A long, thin compression spring pushes a hollow tow pin upward. Without a guide inside it, the spring would buckle below the pin.

- The spring: 17 outside, 2.1 wire, 240 long when free.
- It stands on a 3 mm steel floor and ends in the pin's blind bore, 18 across and 110 deep.
- The bore's mouth is 53 above the floor with the pin up, and 3 with it down.
- The guide must reach into the bore at all times and never touch its end.
- It is held from below through the floor, by an M4 × 12 countersunk screw.
- The pin may make more than a million strokes; the coils should not rub hard.

Make 200 a year, two for each vehicle.

Inside the coil there is 17 − 4.2 = 12.8 of room. A rod of 11 leaves 0.9 all round: enough to keep the wire from dragging, and close enough to stop it bowing.

The length follows from the pin's two positions. With the pin down, the bore's end is 113 above the floor, so a rod of 100 stays 13 short of it. With the pin up, the bore's mouth is at 53, and the rod still reaches 47 into it. The spring is therefore guided along its whole length, by the rod, the bore or both.

The lower end is tapped M4, 11 deep. The screw enters 9 after passing the floor, so it clamps before it runs out of thread.

The load is only the spring's light sideways push, so plain free-cutting bar will do: turned, tapped and zinc-plated. Chamfers of 0.5 at both ends help the coil over the tip.

CAD program (build123d, mm):

```python
"""Spring rod."""

from build123d import *

DOWN = (Align.CENTER, Align.CENTER, Align.MAX)
Z = Vector(0, 0, 1)
PITCH = {3: 0.5, 4: 0.7, 5: 0.8, 6: 1.0, 8: 1.25, 10: 1.5, 12: 1.75}
PIN_ROD, PIN_ROD_THREAD = (11, 100), 11


def outline(points):
    """A closed sketch through (x, y) or (x, y, corner radius)."""
    with BuildSketch() as sketch:
        with BuildLine():
            Polyline(*[p[:2] for p in points], close=True)
        make_face()
        for x, y, radius in [p for p in points if len(p) > 2 and p[2]]:
            fillet(sketch.vertices().sort_by_distance((x, y, 0))[0], radius)
    face = sketch.sketch.face()
    return Sketch([face if face.normal_at().Z > 0 else -face])


def at(x, y, z, way=Z):
    """A place whose z axis points this way."""
    return Location(Plane((x, y, z), z_dir=way))


def blind(d, depth, places):
    with Locations(*places):
        Cylinder(d / 2, depth, align=DOWN, mode=Mode.SUBTRACT)


def tapped(size, depth, places):
    """Blind threads, drilled three pitches deeper."""
    blind(size, depth, places)
    blind(size - PITCH[size], depth + 3 * PITCH[size], places)


def contour(steps, edge, inside=False):
    """The (radius, z) line of a turned surface given as (diameter, length) steps from z = 0, its sharp corners chamfered."""
    way, line, z = -1 if inside else 1, [], 0
    radii = [d / 2 for d, _ in steps]
    for k, (d, length) in enumerate(steps):
        r = d / 2
        start, end = [d > 0 and (n < 0 or n == len(steps) or way * (r - radii[n]) > edge + 0.2) for n in (k - 1, k + 1)]
        line += [(r - way * edge, z), (r, z + edge)] if start else [(r, z)]
        z += length
        line += [(r, z - edge), (r - way * edge, z)] if end else [(r, z)]
    return line


def half_section(outside, bore=None, edge=0.5):
    """The sketch to revolve for a turned piece."""
    bore = bore or [(0, sum(length for _, length in outside))]
    return Plane.XZ * outline(contour(outside, edge) + contour(bore, edge, True)[::-1])


with BuildPart() as rod:
    revolve(half_section([PIN_ROD]), Axis.Z)
    tapped(4, PIN_ROD_THREAD, [at(0, 0, 0, -Z)])

result = rod.part
```
